The inner half of a toy robot's left leg; it carries the hip. Datum: the hip axis on the plane where the leg's halves meet; "in" is toward the robot's middle.

- Hip bearing, fixed to the torso: 10.1 mm bore, from 15.9 to 20.6 in.
- A lever the leg must turn: 20.8 to 24.4 in, its hole 10 across with flats 8.7 apart.
- Steel axle, 5 across, from 5 in, through to the other leg.
- A curved blade on the torso enters the thigh: radius 14.4 behind the axis, 10 degrees above and below level, 6.2 wide. It must stop the hip at 8 degrees each way.
- Leg bar, 3 thick, inside the leg from 2.5 in to 0.5 out: it hangs on a pin at the blade's end, 15 behind the axis, and runs down to the boot. This half must keep it from bowing inward.
- Boot: a 5.2 hole, 3.7 deep, 68 below the axis, its face 13.1 in.
- A plug of 4.8 × 3.9 passes the thigh's inner face.
- Outer half: ST2.2 × 6.5 tapping screws with 4.2 heads, in 4.4 bosses that enter this half by 1.2, 11 below the axis and at 8.4 forward, 57.8 below; 2.2 pegs at 5 aft, 6.6 above and 21.6 aft, 52 below.
- Load: 0.45 N m about the hip.
- 100,000 a year.

Everything that turns at the hip meets in this half, so I mould the journal in one with the shell: ABS, 1.25 mm walls.

The journal is 10 across, with a thrust face 0.3 short of the bearing. Beyond the bearing it has two flats, 8.6 apart, which turn the lever. Its core takes the steel axle in a slightly tapered bore; ribs tie the tube round that bore to the thigh, so the axle, not the plastic journal, resists sideways bending.

The blade runs in a slot whose ends are the stops. A twist of 0.45 N m presses there with 0.45 / 0.0144 = 31 N. A rim round the slot, which starts 9.1 in, spreads it. At the upper stop the land at the slot's aft edge leaves only about 1.6 of the rim's depth, so the pressure there is 31 / (1.6 × 6.2) = 3.1 MPa; ABS yields at about 40. The slot's aft edge is cut back to a blunt land for fingers.

A 6.4 × 5 window lets the plug through. At the foot a 5 mm peg enters the boot. The screws go in from this side, where the legs hide them.

The part in CadQuery (millimetres):

```python
"""Left leg inner. It lies on the plane where the halves meet: z runs in, toward the robot's middle, and y up from the floor.
It is drawn as the right leg's half, with x aft and the hip axis at x -11, y 96, then mirrored: in the result x runs forward and the axis is at x 11, y 96."""

import math
import cadquery as cq

ON = "on a curve"
WALL, RIB = 1.5, 1.1
SKIN = 1.25  # of the sculpted shells
DRAFT = 1.5
PIN_DRAFT = 0.8
UNDER = 1  # sculpted bodies start this far behind their parting plane
FAR = 42  # beyond every shell
PLAY = 0.15  # a side, between moulded pieces that move
LINE_W, LINE_DEEP = 0.7, 0.35  # panel lines
LEG_X, BOOT_X = 30, 34.5  # parting planes of leg and boot
LEG_Y = -11  # hip and ankle stand one above the other
HIP_Z = 96
ANKLE_Z = 28
HIP_SWING = 8
BAR_OFFSET = 15  # short side of the leg's parallelogram: the body's weight bears between its pivots and closes their play
PILOT, CLEAR, SOCKET, TUBE = 1.75, 2.5, 4.6, 7.2
RECESS = 4.8
SPIGOT, SCREW_SEAT = 1.2, 2.5  # a boss enters the other half; the head bears above the parting
PEG, PEG_L = 2.2, 2


def deepened(rows, heights):
    return [(*row[:3], high, row[4]) for row, high in zip(rows, heights)]


def box(x0, x1, y0, y1):
    return [(x0, y0), (x1, y0), (x1, y1), (x0, y1)]


LEVER_X = 5.6
PLATE_X = 9.4
PLATE_HUB = 13.6
THIGH_X = 14.4  # the thigh's thrust face
HIP_D, HIP_FLAT, HIP_AXLE_D, HIP_AXLE_L = 10, 4.3, 5, 50  # one steel axle runs into both thighs and takes what bends them sideways
BAR_X = 27.5
BAR_GUIDE_Y = 61
BLADE_R = 14.4
BLADE_ARC = 10
BLADE_W = 6.2
SLOT_LAND, SLOT_LAND_Z, SLOT_LAND_DRAFT = box(4.4, 12, 93, 106), 6.2, 30  # blunts the aft edge of the blade's slot in the thigh
WIRE_WAY, WIRE_WAY_W, WIRE_WAY_H = (-3.4, 84.6), 6.4, 5  # in the thigh; it passes a JST PH two-way plug
THIGH = [(76, -17, 5, 7, 3), (80, -21, 8, 10, 3), (90, -23.5, 9.4, 11.5, 2.8), (99, -23.5, 9, 10, 2.6), (104.6, -19, 5, 5.5, 2.4), (107.2, -12, -2, 2.5, 2.2)]
THIGH_INNER = deepened(THIGH, (10.5, 13.5, 15.3, 15.3, 13, 9))
SHIN = [(10, -34, 26, 30.6, 2.7), (20, -32.5, 25, 29.2, 2.7), (31, -29, 22.5, 25.8, 2.6), (42, -24, 17.5, 21.2, 2.4), (55, -18.4, 10.5, 15, 2.3), (66, -16, 4.5, 10.2, 2.3), (78, -16, 4, 8.4, 2.5)]
SHIN_INNER = deepened(SHIN, (21, 20, 18.5, 17, 14.2, 11.4, 10.2))
SKIRT = [(-40, 35.4), (-28, 31), (-20.5, 24.4), (-8, 12.6), (4, 13.6), (9, 19.6), (11.6, 28.6), (20, 37), (32, 39), (32, 90), (-40, 90)]
SHIN_STEP = [(-38, 36.2), (-27.6, 31.6), (-20.1, 24.9), (-9.4, 14.8), (-9.8, 31.8, ON), (-13.1, 40.3, ON), (-17.6, 47.4, ON), (-26, 54), (-38, 54)]
SHIN_BAND = [(-39, 35.3), (-27.9, 31.2), (-20.4, 24.6), (-12, 16.8), (-10.9, 29.9), (-15.8, 33.6, ON), (-21, 37.4, ON), (-30, 41), (-39, 41)]
SHIN_PLATE, SHIN_PLATE_W = [(-41, 35.9), (-28, 31.1), (-24, 27.8), (-19, 44), (-41, 44)], 8.4
SHIN_PLATE_CORNER = 1.8
CALF_PLATE, CALF_PLATE_W = [(14, 37), (30, 37), (30, 55), (6, 55)], 7
KNEE_PAD = [(-0.5, [(-19.8, 77), (-21.2, 66), (-19, 63.6), (-13, 62.6), (-8, 66), (-8, 77)]),
            (6, [(-19, 76.8), (-20.4, 66), (-18.2, 63.8), (-13, 62.8), (-8.2, 66.1), (-8.2, 76.8)]),
            (11, [(-12.6, 74), (-15.8, 66.4), (-15, 64.4), (-13, 63.4), (-10.6, 66.6), (-11, 74)])]
KNEE_HOLLOW = box(-15, -10.6, 65.8, 73.6)
SHIN_PAD = [(-0.5, [(-21.8, 67.4), (-23, 61), (-22, 49.4), (-18, 49.8), (-14, 61), (-15, 67.4)]),
            (3.4, [(-21.6, 67.2), (-22.8, 61), (-21.8, 49.7), (-18.2, 50), (-14.2, 61), (-15.2, 67.2)]),
            (6.2, [(-19, 63.8), (-19.6, 61), (-19, 57), (-17.6, 57.2), (-16, 61), (-17, 63.8)])]
SHIN_PAD_HOLLOW = [(-20, 66.6), (-21.4, 61), (-20.5, 51), (-12, 51), (-12, 66.6)]
KNEE = (-5.6, 72.4)
KNEE_D = 12.6
KNEE_IN = 15
KNEE_TEETH = 12
THIGH_INNER_LINES = [[(-26, 85.3), (12, 87)]]
SHIN_INNER_LINES = [[(-12.4, 42.2), (-4.2, 40.3), (4.5, 41.4), (20, 46)], [(-10, 27.2), (-2, 26.1), (8.2, 28.4), (11, 30)]]
LEG_SCREWS = [(-19.4, 38.2), (LEG_Y, 85)]
LEG_PEGS = [(10.6, 44), (-6, 102.6)]
ANKLE_D, ANKLE_PAD, ANKLE_PAD_D, ANKLE_DEEP = 5, 17.6, 8, 3.4
ANKLE = (LEG_Y, ANKLE_Z)
HIP = (LEG_Y, HIP_Z)
AXLE_FLOOR = LEG_X - HIP_AXLE_L / 2 - 0.5  # of the hip axle's bore


def slope(degrees):
    return math.tan(math.radians(degrees))


def pairwise(items):
    return zip(items, items[1:])


def bisect(rising, value):
    """How many of the rising numbers are not above value."""
    return sum(1 for number in rising if number <= value)


def eased(rows):
    """A curve through the rows that never overshoots them: a function of 0 to 1, and its length."""
    steps = [math.hypot(b[0] - a[0], max(abs(q - p) for p, q in zip(a[1:4], b[1:4]))) for a, b in pairwise(rows)]
    rates = [[(q - p) / h for p, q in zip(a, b)] for (a, b), h in zip(pairwise(rows), steps)]
    turns = [rates[0], *([2 * p * q / (p + q) if p * q > 0 else 0 for p, q in zip(a, b)] for a, b in pairwise(rates)), rates[-1]]
    run = [0]
    for step in steps:
        run.append(run[-1] + step)

    def row(share):
        k = min(max(bisect(run, share * run[-1]) - 1, 0), len(steps) - 1)
        h = steps[k]
        t = (share * run[-1] - run[k]) / h
        return [(1 + 2 * t) * (1 - t) ** 2 * a + t * (1 - t) ** 2 * h * p + t * t * (3 - 2 * t) * b + t * t * (t - 1) * h * q
                for a, b, p, q in zip(rows[k], rows[k + 1], turns[k], turns[k + 1])]

    return row, run[-1]


def on_row(row, turn):
    """The point of a row's half section at turn, which runs from 0 to 1."""
    y, x0, x1, high, full = row
    half, high = (x1 - x0) / 2, high + UNDER
    c, s = math.cos(math.pi * turn), math.sin(math.pi * turn)
    reach = (abs(c) ** full + abs(s) ** full) ** (-1 / full)
    return cq.Vector((x0 + x1) / 2 + (half - slope(DRAFT) * high * reach * s) * reach * c, y, high * reach * s - UNDER)


def hull(rows, grow=0, start=None, end=None):
    """Half a sculpted body, lofted along y through rows (fullness 2 is an ellipse, 5 nearly square).
    grow offsets its surface, start and end shorten it."""
    row, length = eased(rows)
    heights = [row(k / 400)[0] for k in range(401)]
    ends = [0, 1]
    for i, y in enumerate((start, end)):
        if y is not None:
            k = min(max(bisect(heights, y), 1), 400)
            ends[i] = (k - 1 + (y - heights[k - 1]) / (heights[k] - heights[k - 1])) / 400
    count = min(max(round(length * (ends[1] - ends[0]) / 3), 5), 24)
    grid = []
    for i in range(count + 1):
        share = ends[0] + (ends[1] - ends[0]) * i / count
        here, before, after = row(share), row(share - 0.5 / count), row(share + 0.5 / count)
        line = []
        for t in (j / 18 for j in range(19)):
            normal = (on_row(after, t) - on_row(before, t)).cross(on_row(here, min(t + 0.02, 1)) - on_row(here, max(t - 0.02, 0)))
            line.append(on_row(here, t) + normal.normalized() * grow)
        line[0].z = line[-1].z = -UNDER
        if i in (0, count):  # flat ends, with draft
            level = sum(p.y for p in line) / len(line)
            line = [cq.Vector(p.x, level + p.z * slope(DRAFT) * (-1 if i else 1), p.z) for p in line]
        grid.append(line)
    sheet = cq.Face.makeSplineApprox(grid, tol=0.04, minDeg=3)
    first, *rims, last = sorted(sheet.Edges(), key=lambda e: e.startPoint().y + e.endPoint().y)
    chords = [cq.Edge.makeLine(e.startPoint(), e.endPoint()) for e in (first, last)]
    loops = [[first, chords[0]], [last, chords[1]], [*rims, *chords]]
    caps = [cq.Face.makeFromWires(cq.Wire.assembleEdges(loop)) for loop in loops]
    return cq.Solid.makeSolid(cq.Shell.makeShell([sheet, *caps])).fix()


def outline(points, z=0, grow=0):
    """A closed wire through the points, grown outward."""
    flat = [cq.Vector(*p[:2]) for p in points]
    way = math.copysign(1, sum(a.cross(b).z for a, b in zip(flat, flat[1:] + flat[:1])))
    moved = []
    for before, here, after in zip(flat[-1:] + flat[:-1], flat, flat[1:] + flat[:1]):
        a, b = ((q - p).normalized().cross(cq.Vector(0, 0, way)) for p, q in ((before, here), (here, after)))
        moved.append(here + (a + b) * (grow / (1 + a.dot(b))) + cq.Vector(0, 0, z))
    straight = lambda k: (flat[k] - flat[k - 1]).cross(flat[(k + 1) % len(flat)] - flat[k]).Length < 1e-6
    corners = [k for k, p in enumerate(points) if len(p) == 2 and not straight(k)]
    edges = []
    for i, j in pairwise([*corners, corners[0] + len(points)]):
        run = (moved * 2)[i:j + 1]
        curved = any(len(p) > 2 for p in (points * 2)[i:j])
        edges.append(cq.Edge.makeSpline(run) if curved else cq.Edge.makeLine(run[0], run[-1]))
    return cq.Wire.assembleEdges(edges)


def stack(levels, grow=0):
    """A faceted body through outlines (z, points)."""
    return cq.Solid.makeLoft([outline(points, z, grow) for z, points in levels], True)


def prism(points, z0=-0.5, z1=FAR, grow=0, draft=DRAFT, true_at=None):
    """An outline drawn from z0 to z1, narrowing upward by draft; it has its true size at z0 or at true_at."""
    at = z0 if true_at is None else true_at
    return cq.Solid.makeLoft([outline(points, z, grow - (z - at) * slope(draft)) for z in (z0, z1)], True)


def pocket(points, z0, z1=FAR, grow=0):
    """The same, widening upward: a pocket seen from outside, or a rib or pad seen from inside."""
    return prism(points, z0, z1, grow, draft=-PIN_DRAFT)


def shared(body, limit):
    return cq.Workplane(obj=body).intersect(limit)


def panel_lines(rows, lines):
    """What is cut from a body to groove it along these lines."""
    strips = []
    for line in lines:
        flat = [cq.Vector(*p) for p in line]
        ways = [(b - a).normalized() for a, b in pairwise(flat)]
        across = [(a + b).cross(cq.Vector(0, 0, 1)) * (LINE_W / 2 / (1 + a.dot(b))) for a, b in zip(ways[:1] + ways, ways + ways[-1:])]
        edge = [p + n for p, n in zip(flat, across)] + [p - n for p, n in zip(flat, across)][::-1]
        strips.append(pocket([(p.x, p.y) for p in edge], -0.4, 30, grow=-0.08))
    return cq.Workplane(obj=cq.Compound.makeCompound(strips)).cut(hull(rows, -LINE_DEEP))


def taper(spots, d, z0, z1, draft=PIN_DRAFT):
    """Round pins, bosses or holes of d at z0, which widen toward z1."""
    high, foot = abs(z1 - z0), cq.Vector(0, 0, min(z0, z1))
    wide = d + 2 * high * slope(draft)
    if draft:
        r0, r1 = (d / 2, wide / 2) if z1 > z0 else (wide / 2, d / 2)
        pin = cq.Solid.makeCone(r0, r1, high, foot)
    else:
        pin = cq.Solid.makeCylinder(d / 2, high, foot)
    pin = pin.rotate(cq.Vector(0, 0, 0), cq.Vector(0, 0, 1), 37)
    return cq.Workplane("XY").pushPoints(spots).eachpoint(lambda loc: pin.moved(loc))


def tie(spot, way, z=0.6):
    """In a room: a rib from a boss to the wall beside it."""
    (x, y), (dx, dy) = spot, way
    a, b = cq.Vector(x, y) + cq.Vector(dx, dy).normalized() * (PILOT / 2 + 0.5), cq.Vector(x + dx, y + dy)
    across = cq.Vector(dy, -dx).normalized() * (RIB / 2)
    return pocket([(p.x, p.y) for p in (a - across, b - across, b + across, a + across)], z, 30)


def blade_section(z, grow=0, swing=0):
    """The hip plate's blade, curved about the hip, or the slot in which it swings."""
    half, turn = BLADE_W / 2 + grow, math.radians(BLADE_ARC + swing)

    def at(radius, angle, ahead=0):
        c, s = math.cos(angle), math.sin(angle)
        return HIP[0] + radius * c - ahead * s, HIP[1] + radius * s + ahead * c

    return (
        cq.Workplane("XY", origin=(0, 0, z))
        .moveTo(*at(BLADE_R + half, -turn))
        .threePointArc(at(BLADE_R + half, 0), at(BLADE_R + half, turn))
        .threePointArc(at(BLADE_R, turn, half), at(BLADE_R - half, turn))
        .threePointArc(at(BLADE_R - half, 0), at(BLADE_R - half, -turn))
        .threePointArc(at(BLADE_R, -turn, -half), at(BLADE_R + half, -turn))
        .close()
        .val()
    )


def blade_prism(z, high, grow, swing, draft):
    """The blade's section drawn upward from z, narrowing by draft."""
    return cq.Solid.makeLoft([blade_section(z, grow, swing), blade_section(z + high, grow - high * slope(draft), swing)], True)


def leg_body(thigh, shin, lines, shin_lines, knee):
    """Thigh, shin, their armour and the knee disc."""
    top, side = SHIN_PLATE[-1][1], SHIN_PLATE_W - SHIN_PLATE_CORNER
    clipped = prism(box(-60, 0, 10, top), side - 8, SHIN_PLATE_W + 1, draft=45, true_at=side)
    ring = KNEE_D / 2 - 2.4
    teeth = [(KNEE[0] + ring * math.cos(2 * math.pi * k / KNEE_TEETH), KNEE[1] + ring * math.sin(2 * math.pi * k / KNEE_TEETH))
             for k in range(KNEE_TEETH)]
    disc = (
        taper([KNEE], KNEE_D - 1.2, knee, 3, draft=6)
        .edges(">Z").chamfer(0.7)
        .cut(taper([KNEE], KNEE_D - 5, knee - 0.5, knee + 1, draft=5))
        .cut(taper(teeth, 1.1, knee - 0.5, knee + 1, draft=5))
        .union(taper([KNEE], 3.2, knee + 0.2, knee - 1, draft=20))
    )
    return (
        cq.Workplane(obj=hull(shin))
        .cut(panel_lines(shin, shin_lines))
        .union(shared(hull(shin, 0.5, None, 58), prism(SHIN_STEP, true_at=15)))
        .union(shared(hull(shin, 1.2, None, 48), prism(SHIN_BAND, true_at=15)))
        .union(shared(hull(shin, 2.2, None, 50), prism(SHIN_PLATE, z1=SHIN_PLATE_W, true_at=8)).intersect(clipped))
        .union(shared(hull(shin, 1.3, 32, 60), prism(CALF_PLATE, z1=CALF_PLATE_W)))
        .intersect(prism(SKIRT, -2, true_at=15, grow=-0.5))
        .union(cq.Workplane(obj=hull(thigh)).cut(panel_lines(thigh, lines)))
        .union(stack(KNEE_PAD))
        .union(stack(SHIN_PAD))
        .union(disc)
    )


def leg_hollow(thigh, shin, knee, ankle, bar):
    """In a room: the leg's hollow, open under the skirt, and the peg that enters the boot."""
    return (
        cq.Workplane(obj=hull(shin, -SKIN, end=SHIN[-1][0] + 2))
        .union(shared(hull(shin, 1.1 - SKIN, None, 48), prism(SHIN_BAND, -0.9, grow=-SKIN, true_at=15)))
        .union(hull(thigh, -SKIN, start=THIGH[0][0] + 0.4))
        .union(stack([(-0.8, KNEE_PAD[0][1]), KNEE_PAD[1]], -WALL))
        .union(prism(SHIN_PAD_HOLLOW, -0.7, 2.6))
        .union(prism(KNEE_HOLLOW, -0.6, KNEE_PAD[2][0] - 2.8))
        .cut(pocket(box(LEG_Y + 6, LEG_Y + BAR_OFFSET + 4, BAR_GUIDE_Y, BAR_GUIDE_Y + RIB), bar + PLAY))  # keeps the leg bar from bowing
        .union(taper([KNEE], KNEE_D - 4.4, knee - 2, 2, draft=3))
        .cut(taper([ANKLE], ANKLE_PAD_D - 1, ankle + PLAY, FAR))
        .cut(taper([ANKLE], ANKLE_D, ankle + 1, ankle - ANKLE_DEEP, draft=-PIN_DRAFT))
        .union(taper([ANKLE], ANKLE_D - 2.6, ankle + 2.8, ankle - ANKLE_DEEP - 1))
    )


def leg_inner_skin():
    journal = (
        taper([HIP], PLATE_HUB, LEG_X - THIGH_X, 8, draft=2)
        .union(taper([HIP], HIP_D, LEG_X - THIGH_X, LEG_X - LEVER_X, draft=-0.55))
        .edges(">Z").chamfer(0.4)
    )
    for way in (1, -1):  # two flats turn the lever
        flat = box(HIP[0] - 6, HIP[0] + 6, *sorted((HIP_Z + way * HIP_FLAT, HIP_Z + way * 6)))
        journal = journal.cut(pocket(flat, LEG_X - PLATE_X + PLAY))
    behind = cq.Workplane("XY").box(300, 400, 20, centered=(True, True, False)).translate((0, 0, -20))
    return (
        leg_body(THIGH_INNER, SHIN_INNER, THIGH_INNER_LINES, SHIN_INNER_LINES, KNEE_IN)
        .cut(prism(SLOT_LAND, SLOT_LAND_Z, LEG_X - THIGH_X, draft=-SLOT_LAND_DRAFT))
        .union(journal)
        .cut(taper([HIP], HIP_AXLE_D + 0.08, AXLE_FLOOR, LEG_X, draft=0.52))
        .cut(taper([HIP], HIP_AXLE_D + 0.2, LEG_X - LEVER_X - 0.5, LEG_X - LEVER_X, draft=45))
        .cut(taper(LEG_SCREWS, RECESS, SCREW_SEAT, FAR))
        .cut(behind)
    )


def leg_inner_room():
    room = leg_hollow(THIGH_INNER, SHIN_INNER, KNEE_IN, LEG_X - BOOT_X + ANKLE_PAD, LEG_X - BAR_X)
    for x, y in ((LEG_Y, THIGH[-1][0]), (THIGH[2][1], HIP_Z), LEG_SCREWS[1]):  # ribs tie the axle's tube to the thigh
        room = room.cut(tie(HIP, (x - LEG_Y, y - HIP_Z), AXLE_FLOOR))
    room = room.cut(taper([HIP], HIP_D - 1.4, AXLE_FLOOR - WALL, FAR))

    # the rimmed slot whose ends are the hip's stops
    face, swing = LEG_X - THIGH_X, HIP_SWING - math.degrees((PLAY + 0.06) / BLADE_R)
    room = (
        room
        .cut(blade_prism(face - 6.5, 7, PLAY + WALL, swing, -PIN_DRAFT))
        .union(blade_prism(2, face - 1, PLAY + 0.12, swing, 0.5))
    )

    x, y = WIRE_WAY
    wires = box(x - WIRE_WAY_W / 2, x + WIRE_WAY_W / 2, y - WIRE_WAY_H / 2, y + WIRE_WAY_H / 2)
    room = room.union(prism(wires, 5, face, true_at=face))

    # the tubes round the screw recesses, with sockets for the other half's bosses
    room = (
        room
        .cut(taper(LEG_SCREWS, TUBE, -2, FAR))
        .union(taper(LEG_SCREWS, SOCKET, SPIGOT, -1.5))
        .union(taper(LEG_SCREWS, CLEAR, 0, SCREW_SEAT + 0.3, draft=0))
    )

    # posts that take a locating peg
    return (
        room
        .cut(taper(LEG_PEGS, PEG + 1.9, -2, FAR))
        .union(taper(LEG_PEGS, PEG - 0.1, 3 * PEG_L + 0.5, -1.5))
    )


part = leg_inner_skin().cut(leg_inner_room())

result = part.mirror("YZ")
```
